On two axes of a small milling machine, this part joins the ball nut to the moving saddle. Each machine needs two, so 600 a year. Datum: screw axis at the end away from the nut's flange; z along the screw, y toward the saddle; mm.

- Nut: body 28 diameter and 32 long; flange 48 diameter with flats at y ±20, on the face at z 32; four M5 screws at x ±13.4, y ±13.4.
- Saddle face at y 21; M4 screws come through it at x ±26.5, z 7 and 25.
- A limit flag is screwed to the flank at x 24: M3 at y 6, z 11 and 21.
- A rubber buffer, 8 diameter, strikes the z 0 end at x 19, y 0.
- The channel floor is at y -21. Switch forks stand from x 26.3 outward, up to y -6.
- Thrust 500 N running, 1,350 N peak, both ways.

The nut needs a square seat, and the saddle's screws lie wider than the switch forks allow the body to be. That gives a T-shaped block, milled from 6061-T6 and anodised.

The body is 48 mm wide, as wide as the nut's flange. It passes the forks with 2.3 mm to spare and ends 2 mm above the channel floor. Above the forks, wings 8 mm thick spread to 63 mm and are tapped right through for the saddle's M4 screws.

The 28 mm bore runs the full 32 mm, so the nut's whole body is guided and its flange pulls up flat on the end face. At least 5 mm of wall remains between it and the outside, and 2.5 mm between it and the M5 threads. The other end is plain and broad enough to meet the whole buffer.

Standing the block on end for boring keeps seat and flange face square in one set-up.

CAD program (CadQuery, mm):

```python
"""Nut housing."""

import math
import cadquery as cq

PITCH = {3: 0.5, 4: 0.7, 5: 0.8, 6: 1.0, 8: 1.25}
LEAD_IN = 0.5

CENTRE_HEIGHT = 21
NUT_D = 28
NUT_FLANGE_D = 48
NUT_FLANGE_T = 10
NUT_CIRCLE = 38
HOUSING_L = 32
HOUSING_HALF, HOUSING_WING, HOUSING_WING_T = NUT_FLANGE_D / 2, 31.5, 8
FLAG_T = 1


def tap(body, face, points, m, length, grip):
    """Blind tapped holes, 1.5 pitches past the tip."""
    depth = math.ceil(2 * (length - grip + 1.5 * PITCH[m])) / 2
    return (
        body.copyWorkplane(face).pushPoints(points).hole(m, depth)
        .copyWorkplane(face).pushPoints(points).hole(m - PITCH[m], depth + 2 * PITCH[m])
    )


housing = (
    cq.Workplane("XY")
    .moveTo(0, 1)
    .rect(2 * HOUSING_HALF, 2 * CENTRE_HEIGHT - 2)
    .extrude(HOUSING_L)
)

# wings for the saddle's screws
wings = (
    cq.Workplane("XY")
    .moveTo(0, CENTRE_HEIGHT - HOUSING_WING_T / 2)
    .rect(2 * HOUSING_WING, HOUSING_WING_T)
    .extrude(HOUSING_L)
)
housing = housing.union(wings)

# nut SFU1605
front = cq.Workplane("XY", origin=(0, 0, HOUSING_L))
housing = housing.copyWorkplane(front).hole(NUT_D)
housing = housing.faces(">Z").edges("%CIRCLE").chamfer(LEAD_IN)

# Housing screws, M4, through the wings
housing = (
    housing.copyWorkplane(cq.Workplane("ZX", origin=(0, CENTRE_HEIGHT, HOUSING_L / 2)))
    .rarray(2 * 9, 2 * (HOUSING_WING - 5), 2, 2)
    .hole(4, HOUSING_WING_T)
)

# Nut screws, M5 x 20
c = NUT_CIRCLE / math.sqrt(8)
housing = tap(housing, front, [(-c, -c), (-c, c), (c, -c), (c, c)], 5, 20, NUT_FLANGE_T)

# Flag screws, M3 x 6
side = cq.Workplane("YZ", origin=(HOUSING_HALF, 6, HOUSING_L / 2))
housing = tap(housing, side, [(0, -5), (0, 5)], 3, 6, FLAG_T)

result = housing
```
